Behind the rear wall of a battery-powered ball launcher sits its control board. One cover must close the opening, carry the board and hold the controls, and come off as a unit for repairs.
- Opening: 124 wide, 156 high. M4 threads in the wall lie at ±45 across and ±90 up from its centre.
- Handle tubes leave 136 mm between them; a handle bracket starts 102 mm above the centre.
- Board: 120 × 106 mm, M3 holes 110 × 96 apart, to pass through the opening.
- Controls: snap-in rocker switch, cut-out 28.5 × 22, bezel 31 × 25; fuse holder and charge socket with M12 necks; lamp with M8 neck.
- Hand pressure on the switch; dry outdoor use.
- Yearly need: 300.

A flat plate does this job, so I laser cut it from 2 mm 5052 aluminium and powder coat it. It needs no bends, and every cut-out comes from the same program.

At 132 × 196 mm it covers the opening by 4 mm at the sides and 20 mm above and below, where the screws are. It leaves 2 mm to each handle tube, so it comes straight out without removing the handle.

The four controls stand in one row 56 mm above the centre, with the switch at one end. The board sits lower, its centre 22 mm below the panel's. That leaves 12.5 mm between the board's top edge and the switch bezel, and keeps the whole board inside the opening. Four holes take clinched M3 standoffs, so no screw heads for the board show outside. The switch cut-out is 28.7 × 22 mm, and the round holes are 0.2 mm over their necks.

The part in FreeCAD (millimetres):

```python
"""Panel."""

import FreeCAD as App
import Part
from FreeCAD import Vector

CLEAR = {3: 3.4, 4: 4.5, 5: 5.5}  # clearance holes
CLINCH_HOLE = {3: 4.2, 4: 5.4, 5: 6.4}
SHEET = 2
PANEL_W = 132
PANEL_H = 196
PANEL_HOLES = [(x, y) for x in (-45, 45) for y in (-90, 90)]
SWITCH_AT, FUSE_AT, LAMP_AT, CHARGE_AT = (-36, 56), (0, 56), (21, 56), (43, 56)
SWITCH_CUT, FUSE_HOLE, LAMP_HOLE, CHARGE_HOLE = (28.7, 22), 12.2, 8.2, 12.2
BOARD_W = 120
BOARD_H = 106
BOARD_Y = -22
BOARD_HOLES = [(x * (BOARD_W / 2 - 5), y * (BOARD_H / 2 - 5)) for x in (-1, 1) for y in (-1, 1)]


def holes(places, d, depth=60):
    """Round holes, each as far above its place as below."""
    return [Part.makeCylinder(d / 2, depth, Vector(x, y, -depth / 2)) for x, y in places]


panel = Part.makeBox(PANEL_W, PANEL_H, SHEET, Vector(-PANEL_W / 2, -PANEL_H / 2, 0))
panel = panel.makeFillet(8, [e for e in panel.Edges if e.BoundBox.ZLength > SHEET / 2])

w, h = SWITCH_CUT
x, y = SWITCH_AT
cuts = [Part.makeBox(w, h, 3 * SHEET, Vector(x - w / 2, y - h / 2, -SHEET))]
for at, d in ((FUSE_AT, FUSE_HOLE), (LAMP_AT, LAMP_HOLE), (CHARGE_AT, CHARGE_HOLE)):
    cuts += holes([at], d)
cuts += holes(PANEL_HOLES, CLEAR[4])
cuts += holes([(x, BOARD_Y + y) for x, y in BOARD_HOLES], CLINCH_HOLE[3])

result = panel.cut(cuts)
Part.show(result)
```
